- Job: closes the rear of a robot joint's motor, carries the rotor's rear bearing, and holds brake and electronics.
- Datum: the motor case's rear face, z = 0; z runs rearward.
- Case: bore 110 mm, outside 154.9 mm. The whole drive slides through a 155 mm bore.
- Twelve M8 screws on 140 mm, at 15° and every 30°, pass through into the gear.
- Bearing 45 x 58 x 7, from z = −3, with a 0.5 mm shim behind it; it pushes rearward.
- Brake at z = 7: three M4 screws on 80 mm, at 0° and every 120°, 8 Nm.
- Encoder stands: three M3 studs, 6 mm long, on 100 mm, at 60° and every 120°.
- A heat conductor: two M3 screws at (±4, −51).
- Three 4 mm motor leads leave at −30°, outside the 110 mm bore.
- 240 a year.

This cover has to set the rear bearing true to the stator's bore, so one spigot does the centring. It is turned from 6061-T6, drilled and tapped, and its lead slot is milled; aluminium also carries heat from the electronics into the motor case.

- **Spigot:** 109.96 mm across and 3 mm long. It also thickens the 7 mm plate to 10 mm where the M3 and M4 threads are, all of which lie inside it.
- **Bearing seat:** 58.02 mm, so the outer ring can slide while the shim is picked. It is 7.5 mm deep for bearing and shim, and a 2.5 mm shoulder takes the rearward thrust.
- **Outside:** 154 mm, half a millimetre a side inside the bore that the drive slides through.
- **M8 holes:** twelve, 9 mm across, clear through the plate.
- **Lead slot:** 14 mm wide and open to the rim, so that the three leads can be laid in rather than threaded.

The part in OpenSCAD (millimetres):

```openscad
// Shoulder rear flange. The motor case's rear face, z = 0 in the brief, lies at z = 151 here.

$fn = 192;

CLEARANCE = 9;  // M8
FIT = 0.04;  // play of a pilot, taken off the spigot
GRIP = 0.02;  // play of the rear bearing's outer ring, added to its seat
LEAD = 0.5;  // lead-in chamfer

SHIM = 0.5;  // behind the rear rotor bearing; it is picked from a set, to leave under 0.05 of end float
RING_SCREWS = 12;
LEAD_ANGLE = -30;
HEAT_Y = -51;
HEAT_SCREWS = [for (k = [-1, 1]) [k * 4, HEAT_Y]];

housing_d = 204;
ring = [155, 140];  // circular spline: diameter, bolt circle
spline_z = 67;
bearing = [45, 58, 7];
stator = [110, 64, 40];  // outside, bore, length
brake = [90, 18, 80, 4];  // diameter, height, bolt circle, thread
spacers = 100;  // their circle
lead_way = 14;  // width of the motor leads' slot

front_bearing_z = spline_z + 6;
floor_z = front_bearing_z + bearing[2];
stator_z = floor_z + 2;
rear_bearing_z = stator_z + stator[2] + 2;
case_z = rear_bearing_z + 3;
brake_z = case_z + 7;
notch_r = (stator[0] + lead_way) / 2 + 0.5;

seat = bearing[1] + GRIP;
width = bearing[2] + SHIM;  // each bearing takes the thrust of one direction on a shoulder
r = ring[0] / 2 - 0.5;
spigot = (stator[0] - FIT) / 2;
bore = seat / 2 - 2;

eps = 0.01;

module polar(circle, count, start = 0)
    for (k = [0 : count - 1])
        rotate(start + k * 360 / count)
            translate([circle / 2, 0, 0])
                children();

// A through hole between two heights.
module drilled(d, z0, z1)
    translate([0, 0, z0 - eps])
        cylinder(d = d, h = z1 - z0 + 2 * eps);

// The motor leads' way to the rear, out through the rim. Its round inner end is centred on that radius.
module lead_slot(inner, z0, z1)
    rotate(LEAD_ANGLE)
        translate([0, 0, z0 - eps])
            linear_extrude(z1 - z0 + 2 * eps)
                hull()
                    for (x = [inner, housing_d / 2])
                        translate([x, 0])
                            circle(d = lead_way);

module body()
    rotate_extrude()
        polygon([
            [seat / 2, rear_bearing_z + LEAD],
            [seat / 2 + LEAD, rear_bearing_z],
            [spigot - LEAD, rear_bearing_z],
            [spigot, rear_bearing_z + LEAD],
            [spigot, case_z],
            [r - LEAD, case_z],
            [r, case_z + LEAD],
            [r, brake_z - LEAD],
            [r - LEAD, brake_z],
            [bore + LEAD, brake_z],
            [bore, brake_z - LEAD],
            [bore, rear_bearing_z + width],
            [seat / 2, rear_bearing_z + width]
        ]);

difference() {
    body();
    polar(ring[1], RING_SCREWS, 15)
        drilled(CLEARANCE, case_z, brake_z);
    polar(brake[2], 3)
        drilled(brake[3], rear_bearing_z, brake_z);
    polar(spacers, 3, 60)
        drilled(3, rear_bearing_z, brake_z);
    for (p = HEAT_SCREWS)
        translate(p)
            drilled(3, rear_bearing_z, brake_z);
    lead_slot(notch_r, case_z, brake_z);
}
```
